- A camera gimbal hangs between two side pivots. This is the axle of the undriven one.
- Measured along the axis from the bearing's inner end:
  - 0 to 2.5 mm: ball bearing, bore 4 mm, inner ring 5.2 mm outside, outer ring 5.5 mm inside;
  - 2.5 to 3.0 mm: free gap;
  - 3.0 to 4.6 mm: socket in the gimbal's yoke, 5.05 mm across, in which the axle is fixed.
- The gimbal's cable, in a sleeve 2.35 mm across, passes along the axis and must not chafe.
- Load: half of a 25 g gimbal, 1.5 N in a 12 g landing.
- Slow swings only, outdoors. 60,000 a year.

The cable has to go through the pivot, so the axle is a tube with a 2.4 mm bore for the 2.35 mm sleeve. At the bearing that leaves a wall of 0.8 mm, ample for 1.5 N.

The seat is 3.99 mm across, an easy push into the ring by hand. It steps up to 5 mm, which gives a shoulder for the inner ring to stand against. The shoulder stays inside the ring's own 5.2 mm, so it can't touch the outer ring. The same 5 mm runs on across the gap and 1.6 mm into the yoke's socket, where 0.05 mm of clearance takes adhesive.

All its surfaces are round about one axis, so it is turned, drilled and parted off in one chucking, which keeps seat and bore concentric. Stainless 303 cuts freely and needs no coating. Both outer ends have a 0.2 mm chamfer to start them in.

CAD program (CadQuery, mm):

```python
"""Idler axle. A hollow axle that the gimbal's cable runs through. Its axis is z: the bearing's inner end lies at z = 3.7, and the yoke toward +z."""

import cadquery as cq

PIVOT_X = (16.3, 19.2)
PIVOT_KEY = (6, 2.3, 1.6)
PITCH_MOTOR = (14.4, 6.2)
IDLER_BEARING = (4, 7, 2.5)
AXLE_D = 5
AXLE_BORE = 2.4
PITCH_ARM_X = 26.7
PITCH_ARM_T = 1.6
PIVOT_GAP = PITCH_ARM_X - PITCH_ARM_T / 2 - PITCH_MOTOR[1] - PIVOT_X[1]

top, d = PITCH_MOTOR[1], IDLER_BEARING[0]
low, end = top - IDLER_BEARING[2], top + PIVOT_GAP + PIVOT_KEY[2]
axle = (
    cq.Workplane("XZ")
    .polyline([
        (AXLE_BORE / 2, low),
        (d / 2 - 0.2, low),
        (d / 2 - 0.005, low + 0.2),
        (d / 2 - 0.005, top),
        (AXLE_D / 2, top),
        (AXLE_D / 2, end - 0.2),
        (AXLE_D / 2 - 0.2, end),
        (AXLE_BORE / 2, end),
    ])
    .close()
    .revolve(360, (0, 0, 0), (0, 1, 0))
)

result = axle
```
